- Job: hold the two body plates of a survey drone apart, and pass on the load of what is mounted above them.
- Datum: upper face of the lower plate. The upper plate's underside is 56 mm above it.
- Both plates are 1.5 mm thick, with a 4.5 mm hole on the post's axis. M4 screws come from outside and reach 6.5 mm past each plate's inner face.
- Load: at most a sixth of 8 kg of battery packs at 2 g, about 26 N, besides the screws' clamping force.
- Room: 14 mm across, between electronics and side walls.
- Environment: inside a ventilated, rain-protected bay, with vibration at about 43 Hz.
- Quantity: 360 a year.

The length is fixed at 56 mm, and 26 N is trivial for any metal post, so the screws decide the diameter. A 7 mm bar leaves 1.5 mm of wall round an M4 thread and a seat wider than the plate's 4.5 mm hole.

I use 6061 bright bar, faced to length and tapped at both ends in the lathe, then anodised. The bar's own surface stays as the outside. Each thread is 9 mm deep for the 6.5 mm that the screws reach, and the core drill goes 2.1 mm deeper so that the tap does not bottom. Both ends are alike, so the post cannot be fitted upside down. A 0.3 mm chamfer keeps the ends from marking the plates.

The model, in CadQuery:

```python
"""Standoff."""

import cadquery as cq

PITCH = {2.5: 0.45, 3: 0.5, 4: 0.7, 12: 1.75}  # ISO metric coarse
BODY_H = 56  # between the plates
STANDOFF_D, STANDOFF_TAP = 7, 9


def tapped(body, face, d, depth):
    """A blind tapped hole, whose core drill goes three pitches deeper."""
    return (
        body.faces(face)
        .workplane(origin=(0, 0, 0))
        .cboreHole(d - PITCH[d], d, depth, depth + 3 * PITCH[d])
    )


standoff = (
    cq.Workplane("XY")
    .circle(STANDOFF_D / 2)
    .extrude(BODY_H)
    .faces("<Z or >Z")
    .edges()
    .chamfer(0.3)
)
for end in (">Z", "<Z"):
    standoff = tapped(standoff, end, 4, STANDOFF_TAP)

result = standoff
```
